The moving jaw of a hammer's plier head swings 18.6° on this pin, thousands of times and often in grit. Measured from the front face, the pin passes a 1.5 mm plate with a 4.5 mm hole, two half-lapped jaws filling 9 mm with 4.5 mm bores, and a 1.5 mm rear plate with a 3.5 mm hole. A hard grip loads it with 2.4 kN across its axis, spread over the moving jaw's half of the lap, the front 4.5 mm of the 9 mm. It must hold the plates together for good without pinching the jaw. Yearly need: 60,000.

The pin needs a hard middle and a soft end, so I use cold-headed 420 stainless and harden only the journal, by induction, to 45 HRC. With 2.4 kN spread over the front 4.5 mm of the jaws' room, between plates centred 10.5 mm apart, the front plate carries 1.7 kN and the bending moment is 4.0 Nm, about 480 MPa in a 4.4 mm journal. Annealed steel would yield at that.

The journal is 10.5 mm long, the front plate plus the jaws' room. It ends in a shoulder against the rear plate, so spinning the tail clamps the plate on the shoulder and not on the jaws. The tail stays soft, to be spun into a head. The model shows it set, 3.5 mm across; the blank's tail is 3.4 mm across, to enter the rear plate, and 4.15 mm long, to fill the hole and the head.

Both heads are low domes, 5.5 mm across and 1.5 mm high. The 0.1 mm of play in the bores lets the jaw turn and holds oil.

The model, in CadQuery:

```python
"""Pivot rivet."""

import cadquery as cq

JAW_T = 9
SHAFT_PLAY = 0.1
PLATE_T = 1.5
PIVOT_HEAD = (5.5, 1.5)
HEAD_RIM = 0.4
PIVOT_D = 4.5
PIVOT_TAIL_D = 3.5
GRIP = JAW_T + 2 * PLATE_T
PIVOT_SHANK = [(PIVOT_D - SHAFT_PLAY, GRIP - PLATE_T), (PIVOT_TAIL_D, PLATE_T)]

head_r = PIVOT_HEAD[0] / 2
dome_h = PIVOT_HEAD[1] - HEAD_RIM
dome_r = (head_r**2 + dome_h**2) / (2 * dome_h)

points, z = [(head_r, 0)], 0
for d, length in PIVOT_SHANK:
    points += [(d / 2, z), (d / 2, z - length)]
    z -= length
points += [(head_r, z), (head_r, z - HEAD_RIM)]

result = (
    cq.Workplane("XZ")
    .moveTo(0, PIVOT_HEAD[1])
    .radiusArc((head_r, HEAD_RIM), dome_r)
    .polyline(points, includeCurrent=True)
    .radiusArc((0, z - PIVOT_HEAD[1]), dome_r)
    .close()
    .revolve(360, (0, 0), (0, 1))
)
```
